- Moving floor of a motor-driven drawer that carries a microplate 170 mm out of an instrument.
- Datum: plate centre; y rearward; z = 0 at the floor's underside.
- Rail posts stand on it, M4 from below: x ±60.5, y −66.5 and 93.5, with 1 mm sideways setting.
- Rack underneath, M3 from above: x 18, y −20, 51, 140, same setting.
- Drawer front: M3 inserts at x ±45, z 31 and 55, boss ends at y −92.
- Four 5 mm pins slide through at ±38, ±42.
- Removable guard on top: M3 at x ±28, y 64.
- Magnet, 10 x 3, at z 11, facing a steel wall at y 163.5, 0.5 mm gap.
- End sensors: 4 mm slots at (−60, −28) and (60, 142), beam at z −7. Stop heads at z −4.5 to −9 meet it at y −20 and 134.
- Frame walls at x ±74.
- Loads: 33 N drive, 20 N hand.
- Spills, ethanol.
- 1,000 a year.

Spills and ethanol reach this part, and paint would wear at its sliding holes, so I use bare 304 stainless. One 2 mm blank is laser-cut and folded, which puts every fixing on a single piece.

The floor is 108 mm wide, with four ears out to 136 mm under the rail posts. The front folds up 63 mm to take the drawer front. The back folds up 17 mm and holds the magnet.

Two tabs fold down 9 mm below the floor's underside. Each is 16 mm long, cuts its sensor's beam and then meets its stop. The stop pushes along the tab's plane: 33 N at 7 mm on a 2 x 16 mm section gives under 3 MPa.

Holes for posts and rack are slots, 2 mm longer than wide, so that rail spacing and tooth mesh are set at assembly. The pins get 5.4 mm holes. The guard's two holes are tapped M3 in the sheet.

CAD program (build123d, mm):

```python
"""Carriage. x and y run from the plate's centre; the floor's underside is at z = 141 here, so take 141 off for the brief's heights."""

from build123d import *

def grid(xs, ys):
    return [(x, y) for x in xs for y in ys]


def four(x, y, about=(0, 0)):
    return grid((about[0] - x, about[0] + x), (about[1] - y, about[1] + y))


def pair(x, about=(0, 0)):
    return [(about[0] - x, about[1]), (about[0] + x, about[1])]


MOUTH_Z1 = 212
FRONT_BOSS_Y, FRONT_BOSSES = 20, four(45, 12, (0, 184))
BEND_R = 2
TRAVEL = 170
PRESS_Y = 112
RAIL_X = 66.5
RAIL_SCREWS = (-66.5, 93.5)
TRAY_Z = 141
TRAY_T = 2
TRAY_END = 160
BAR = 12
MAGNET_Z = 152
TRAY_TOP, RAIL_POSTS = TRAY_Z + TRAY_T, grid((BAR / 2 - RAIL_X, RAIL_X - BAR / 2), RAIL_SCREWS)
GUARD_SCREWS = pair(28, (0, 64))
PINS = four(38, 42)
PIN_D = 5
MODULE = 1
TEETH = 24
RACK_W = 12
RACK_SCREWS = (-20, 51, 140)
PITCH_R, DRIVE_Y, VANE_L, VANE_Z = MODULE * TEETH / 2, -28, 16, 132
VANE_X, RACK_SCREW_X = 60, PITCH_R + RACK_W / 2
SLOT = 2
CLEAR = {3: 3.4, 4: 4.5}
UP = (Align.CENTER, Align.CENTER, Align.MIN)
CENTRE, CUT = [(0, 0)], Mode.SUBTRACT


def rod(d, z0, z1, at=CENTRE, on=Plane.XY, mode=Mode.ADD):
    with Locations(on.offset(z0)), Locations(*at):
        Cylinder(d / 2, z1 - z0, align=UP, mode=mode)


def bore(d, z0, z1, at=CENTRE, on=Plane.XY):
    rod(d, z0, z1, at, on, CUT)


def block(w, l, z0, z1, at=CENTRE, on=Plane.XY, r=0, mode=Mode.ADD):
    with BuildSketch(on.offset(z0)) as outline, Locations(*at):
        RectangleRounded(w, l, r) if r else Rectangle(w, l)
    extrude(outline.sketch, z1 - z0, dir=on.z_dir, mode=mode)


def slots(w, length, z0, z1, at, on=Plane.XY, turn=0):
    with BuildSketch(on.offset(z0)) as outline, Locations(*at):
        SlotOverall(length, w, rotation=turn)
    extrude(outline.sketch, z1 - z0, dir=on.z_dir, mode=CUT)


def folded(points, t, on, z0, z1):
    """Sheet bent along a line of corners; the metal lies to the left of the line."""
    with BuildSketch(on.offset(z0)) as section:
        with BuildLine():
            Polyline(*points)
            offset(amount=t, side=Side.LEFT, kind=Kind.INTERSECTION)
        make_face()
        for before, corner, after in zip(points, points[1:], points[2:]):
            left = (Vector(corner) - Vector(before)).cross(Vector(after) - Vector(corner)).Z > 0
            fillet(section.vertices().sort_by_distance(corner)[1], BEND_R + t * (not left))
            fillet(section.vertices().sort_by_distance(corner)[0], BEND_R + t * left)
    extrude(section.sketch, z1 - z0, dir=on.z_dir)


z, t, front = TRAY_Z, TRAY_T, FRONT_BOSS_Y - PRESS_Y
floor, vane = VANE_X - 6, VANE_X + t / 2
with BuildPart() as p:
    folded([(front, MOUTH_Z1 - 8), (front, z), (TRAY_END, z), (TRAY_END, MAGNET_Z + 6)], t, Plane.YZ, -floor, floor)
    block(2 * RAIL_X + 3, 20, z, TRAY_TOP, grid([0], RAIL_SCREWS), r=3)
    for line, y in (([(0, TRAY_TOP), (-vane, TRAY_TOP), (-vane, VANE_Z)], DRIVE_Y), ([(vane, VANE_Z), (vane, TRAY_TOP), (0, TRAY_TOP)], DRIVE_Y + TRAVEL)):
        folded(line, t, Plane.XZ, -y - VANE_L / 2, -y + VANE_L / 2)  # vanes: each cuts a sensor, then meets a stop post
    bore(PIN_D + 0.4, z, TRAY_TOP, PINS)
    bore(3, z, TRAY_TOP, GUARD_SCREWS)
    slots(CLEAR[4], CLEAR[4] + SLOT, z, TRAY_TOP, RAIL_POSTS)  # the rails take their spacing from the frame
    slots(CLEAR[3], CLEAR[3] + SLOT, z, TRAY_TOP, grid([RACK_SCREW_X], RACK_SCREWS))  # to set the mesh
    bore(3.6, -front - t, -front, FRONT_BOSSES, Plane.XZ)

result = p.part
```
